The rear seat cushion of a hybrid car rests on the sheet-steel cover of its battery. The panel under the cushion is too thin to carry it alone and needs a reinforcement on its underside.

- Panel: galvanised steel, 0.91 mm thick. Its flat area is 461 mm long and 98 mm wide, and slopes by 12.6° across its width.
- Below: power cables in clips leave 20 mm under the panel at its lower edge, and more further up.
- Load: the cushion with its occupants, spread over the panel. No figure is given, so the stiffness is to be tested on the joined pair.
- Environment: car interior, -30 to 50 °C.
- Mass counts, as the whole pack may weigh 28 kg at most.
- Number: 200,000 a year.

A thicker cover would add weight over its whole area, while only the panel under the cushion needs help. So I put a second sheet there, 442 x 86 mm, which stays inside the flat area of 461 x 98 mm.

It is the same 0.91 mm galvanised steel as the panel, so the two spot-weld as equal partners. A progressive die suits the volume.

Two flat sheets would be only 1.8 mm deep, so four ribs are raised from this one. Each is 190 mm long at its top and 3 mm high, with flanks at 45°. They run lengthwise, in two lines 21 mm apart, and stiffen the panel along its long side. They point down: the flat face lies against the panel, which closes each rib into a small box. Ribs and sheet together take 3.9 mm of the 20 mm above the cables.

Between and beside the ribs the sheet stays flat, which leaves room for the weld spots.

The model, in CadQuery:

```python
"""Cover stiffener, drawn upside down: the panel lies against z = 0, with its lower edge toward +Y."""

import cadquery as cq

SIDES = (-1, 1)
COVER_T = 0.91
RIB_CORNER = 2
STIFFENER_SIZE = (442, 86)
STIFFENER_RIBS = [(s * 104, y, 190, 5, 3) for s in SIDES for y in (22, 1)]


def emboss(sheet, ribs, thickness):
    """Ribs (u, v, length, width, height) with flanks at 45 degrees, raised from a sheet that lies on the XY plane, and hollow behind."""
    for u, v, length, width, h in ribs:
        foot = cq.Sketch().rect(length + 2 * h, width + 2 * h).vertices().fillet(RIB_CORNER + h)
        rib = cq.Workplane("XY", origin=(u, v, 0)).placeSketch(foot).extrude(h, taper=45)
        sheet = sheet.union(rib.translate((0, 0, thickness))).cut(rib)
    return sheet


stiffener = (
    cq.Workplane("XY")
    .rect(*STIFFENER_SIZE)
    .extrude(COVER_T)
    .edges("|Z")
    .fillet(5)
)

result = emboss(stiffener, STIFFENER_RIBS, COVER_T)
```
